- Position: on the lower mounting of an oil damper in a drone's foot, one part each side of the damper's eye.
- Job: keep the eye in the middle of its sleeve, yet free to turn.
- Sleeve: 7 mm outside, running the full 32 mm between two plates.
- Eye: 5.8 mm wide, 11 mm outside.
- A clamp's flat side lies 7 mm from the sleeve's axis, along the sleeve's whole length.
- The damper's force goes from eye to sleeve. This part sees only light side thrust.
- Dust, no grease.
- 200 a year, as light and cheap as possible.

Only light side thrust reaches this piece, so a plain plastic ring is enough. PA12 slides dry against the eye. Printing from nylon powder needs no mould, and many such small rings fit into a build beside other parts.

The length comes from the gap. Half of 32 mm less half of the eye is 13.1 mm; I take off 0.3 mm and make it 12.8. The two rings then leave 0.6 mm of play in all, so the eye cannot be pinched when the plates are bolted up.

The bore is 7.4 mm, because a printed hole needs more room than a machined one to slip over a 7 mm sleeve. The outside is 10 mm. That gives a 1.3 mm wall, a good face against the 11 mm eye, and 2 mm of clearance to the clamp.

CAD program (FreeCAD, mm):

```python
"""Short eye spacer."""

import FreeCAD as App
import Part
from FreeCAD import Vector

PRINTED_PLAY = 0.4
CLAMP_H = 16
EYE_W = 5.8
EYE_SLEEVE_D, EYE_SPACER_D, EYE_PLAY = 7, 10, 0.3


def ring(outer, inner, z0, z1):
    base = Vector(0, 0, z0)
    body = Part.makeCylinder(outer / 2, z1 - z0, base)
    bore = Part.makeCylinder(inner / 2, z1 - z0, base)
    return body.cut(bore)


inner = CLAMP_H

result = ring(EYE_SPACER_D, EYE_SLEEVE_D + PRINTED_PLAY, 0, inner - EYE_W / 2 - EYE_PLAY)
Part.show(result)
```
